On a floor scrubber's dirty-water tank, this lid closes the rear of the top, leads air from the float cage to the vacuum motor under up to 0.15 bar suction, and carries the hinge of the movable filling lid. Measured from the tank's flat seat on the centreline, directly below the hinge axis (x left, y rearward, z up), the 8 mm hinge rod lies at z 74, M6 threads at (±184, 28), (±184, 206) and (92, 80), the 36 mm float-cage thread, held in a spin-welded boss with a 46 mm spigot, at (172, 116) and the motor inlet at (-30, 146), where a 90 x 90 mm filter with a push-in neck for a 44 mm hole must be reached through a 100 mm screw cap with six M5 screws on a 138 mm circle. The seat is 472 wide with a 4.5 mm foam gasket pressed to 3 mm, the console stands at y 254, the movable lid's tongue is 206 wide with a 36 mm radius about the rod, the operator wants a place for a cup, and 600 are needed a year.

The lid must be cover, air duct and hinge support at once, so I make it hollow: rotationally moulded HDPE with a 5 mm wall, which needs only a modest tool for 600 a year. Air rises from the float opening into the hollow and leaves through the filter into the motor.

- The top is crowned to stand up to the suction.
- A notch 214 wide at its foot, ending 40 behind the rod, gives the tongue 4 mm all round there and up to 6 at the top. Holes of 7.9 grip the 8 mm rod.
- Five wells, 32 across at the floor, bring the screw heads down to 30 above the seat, so short sleeves can take the clamping force instead of the soft wall.
- The cap sits over a 112 mm opening on a flat tilted 6 degrees. Its six M5 inserts stand in blind moulded bosses, so they don't leak air.
- An 82 mm cup recess stops 55 above the seat, which leaves the air path over the float open.
- HDPE shrinks by about 3% on to the mould's cores, so with upright walls the lid would stick. The walls of the wells, the cup recess and the notch therefore have 1 degree of draft, opening upward; the deepest well, about 94 deep, widens from 32 to 35 at its mouth.

The part in FreeCAD (millimetres):

```python
"""Fixed lid. The brief's datum lies at (0, 346, 1010) here; the axes point the same ways."""

import FreeCAD as App
import Part
from FreeCAD import Vector
from math import radians, sin, tan

SIDES = (1, -1)
WALL = 5
LID_R = 8
ROOT_R = 4
DRAFT = 1  # degrees, so that the lid leaves the mould's cores
SEAT_Z = 1010
LID_X = 232
SEAL = 3
TONGUE_X = 103
TONGUE_GAP = 4
LID_PIVOT = (346, 1084)
LID_ROD = 8
TOP_FRONT, NOTCH_Y, TOP_CROWN = 298, 386, 56
TOP = [(250, 1095), (330, 1113), (430, 1133), (590, 1149), (650, 1151)]
CAP_AT, CAP_TILT, CAP_D, CAP_BORE, CAP_PCD = (-30, 492, 1133), 6, 154, 112, 138
CUP, CUP_D, CUP_FLOOR = (150, 482), 82, 1065
WELLS, WELL_D, WELL_FLOOR = [(s * 184, y) for y in (374, 552) for s in SIDES] + [(92, 426)], 32, 1040
CONSOLE_Y = 600
FLOAT_AT = (172, 462)
PIPE_D = 36
FILTER_D = 44
SLEEVE_D = 8
LARGE_BOSS = (PIPE_D, 46, 58)


def bowed(points, inset, drop):
    """The body below a smooth line through points (y, z), drawn in by inset, run across the machine on a bow: 400 from the middle it lies lower by drop."""
    line = Part.BSplineCurve()
    line.interpolate([Vector(0, y, z) for y, z in points])
    edge = line.toShape()
    drawn_in = []
    for k in range(13):
        u = line.parameterAtDistance(line.length() * k / 12, line.FirstParameter)
        way = edge.tangentAt(u)
        drawn_in.append(edge.valueAt(u) + Vector(0, way.z, -way.y) * inset)
    line = Part.BSplineCurve()
    line.interpolate(drawn_in)
    a, b = drawn_in[0], drawn_in[-1]
    foot_a, foot_b = Vector(0, a.y, 0), Vector(0, b.y, 0)
    side = Part.Wire([line.toShape()] + Part.makePolygon([b, foot_b, foot_a, a]).Edges)
    sections = [side.translated(Vector(400 * k, 0, -drop * k * k)) for k in (-1, 0, 1)]
    return Part.makeLoft(sections, True, False, False, 8)


def sharp(body):
    """The edges where faces meet at more than 52 degrees."""
    faces = [(face, face.Edges) for face in body.Faces]
    found = []
    for edge in body.Edges:
        middle = edge.valueAt(edge.getParameterByLength(edge.Length / 2))
        n = [
            face.normalAt(*face.Surface.parameter(middle))
            for face, edges in faces
            if any(edge.isSame(e) for e in edges)
        ]
        if len(n) == 2 and n[0].getAngle(n[1]) > radians(52):
            found.append(edge)
    return found


def pocket(d, at, floor, w):
    """The tool for a moulded round pocket, grown by w, with a round root and drafted walls."""
    r, high = d / 2 + w, 1200 - floor
    cone = Part.makeCone(r, r + high * sin(radians(DRAFT)), high)
    root = [edge for edge in cone.Edges if edge.BoundBox.ZMax < 1]
    return cone.makeFillet(ROOT_R + w, root).translated(Vector(*at, floor - w))


CAP = App.Placement(Vector(*CAP_AT), App.Rotation(Vector(1, 0, 0), CAP_TILT))


def notch(w):
    """The tool for the tongue's notch, grown by w, with drafted walls; it runs out ahead of the lid."""
    # the polygon joins the centres of the rounded corners
    x, rear = TONGUE_X + TONGUE_GAP - 8, NOTCH_Y - 8
    front = 2 * TOP_FRONT - rear
    centres = Part.makePolygon(
        [Vector(-x, front, 0), Vector(x, front, 0), Vector(x, rear, 0), Vector(-x, rear, 0), Vector(-x, front, 0)]
    )
    z = SEAT_Z + SEAL + w
    bottom = centres.makeOffset2D(8 + w).Wires[0].translated(Vector(0, 0, z))
    top = centres.makeOffset2D(8 + w + 200 * tan(radians(DRAFT))).Wires[0].translated(Vector(0, 0, z + 200))
    return Part.makeLoft([bottom, top], True, True)


def top_form(w=0):
    side, front, rear = LID_X - w, TOP_FRONT + w, CONSOLE_Y - 4 - w
    top = Part.makeBox(2 * side, rear - front, 200, Vector(-side, front, SEAT_Z + SEAL + w))
    top = top.cut(notch(w)).common(bowed(TOP, w, TOP_CROWN))
    for at in WELLS:
        top = top.cut(pocket(WELL_D, at, WELL_FLOOR, w))
    top = top.cut(pocket(CUP_D, CUP, CUP_FLOOR, w))
    cap_r = CAP_D / 2 + 0.41 * w
    cap = Part.makeCone(cap_r, cap_r + 50, 50, Vector(0, 0, -w))
    cap.Placement = CAP
    top = top.cut(cap)
    return top.makeFillet(LID_R - w, sharp(top))


M5_INSERT, THROUGH = (7.5, 12), WALL + 2


def pin(d, deep, w=0):
    """The round-ended seat of an insert; with w, the boss round it."""
    tip, wide, r = deep + d / 2 + w, d / 2 + w, d / 2 - 2.2
    tip_r, slant = wide - 0.2, sin(radians(45))
    start, end = Vector(0.2, 0, -tip), Vector(wide, 0, -tip + tip_r)
    middle = Vector(0.2 + tip_r * slant, 0, -tip + tip_r - tip_r * slant)
    edges = [
        Part.LineSegment(Vector(0, 0, -tip), start).toShape(),
        Part.Arc(start, middle, end).toShape(),
    ]
    if w:
        low, high = Vector(wide, 0, 0.2 - w - r), Vector(wide + r, 0, 0.2 - w)
        middle = Vector(wide + r - r * slant, 0, 0.2 - w - r + r * slant)
        edges += [
            Part.LineSegment(end, low).toShape(),
            Part.Arc(low, middle, high).toShape(),
        ]
        rim = [high, Vector(wide + 1.1 * r, 0, 0.2 - w), Vector(wide + 1.1 * r, 0, 1 - w)]
    else:
        rim = [end, Vector(wide, 0, 1)]
    edges += Part.makePolygon(rim + [Vector(0, 0, 1 - w), Vector(0, 0, -tip)]).Edges
    return Part.Face(Part.Wire(edges)).revolve(Vector(0, 0, 0), Vector(0, 0, 1), 360)


def seated(w=0):
    """The form with the round-ended seats of its inserts; with w, with the bosses round them."""
    seat = pin(*M5_INSERT, w)
    places = [
        App.Rotation(Vector(0, 0, 1), 60 * k).multVec(Vector(CAP_PCD / 2, 0, 0)) for k in range(6)
    ]
    pins = Part.makeCompound([seat.translated(place) for place in places])
    pins.Placement = CAP
    return top_form(w).cut(pins)


sleeves = Part.makeCompound(
    [
        Part.makeCylinder((SLEEVE_D + 0.5) / 2, WELL_FLOOR - SEAT_Z + 1, Vector(x, y, SEAT_Z))
        for x, y in WELLS
    ]
)
floor_z = SEAT_Z + SEAL - 1
cage = Part.makeCylinder(LARGE_BOSS[1] / 2, THROUGH + 1, Vector(*FLOAT_AT, floor_z))
suction = Part.makeCylinder(FILTER_D / 2, THROUGH + 1, Vector(*CAP_AT[:2], floor_z))

# the hinge rod enters from the -x side and passes through both walls of the notch
rod = Part.makeCylinder(
    (LID_ROD - 0.1) / 2,
    LID_X + 1 + TONGUE_X + TONGUE_GAP + THROUGH,
    Vector(-LID_X - 1, *LID_PIVOT),
    Vector(1, 0, 0),
)
bore = Part.makeCylinder(CAP_BORE / 2, THROUGH + 1, Vector(0, 0, -THROUGH))
bore.Placement = CAP

result = (
    seated()
    .cut(seated(WALL))
    .cut(sleeves)
    .cut(cage)
    .cut(suction)
    .cut(rod)
    .cut(bore)
    .removeSplitter()
)
Part.show(result)
```
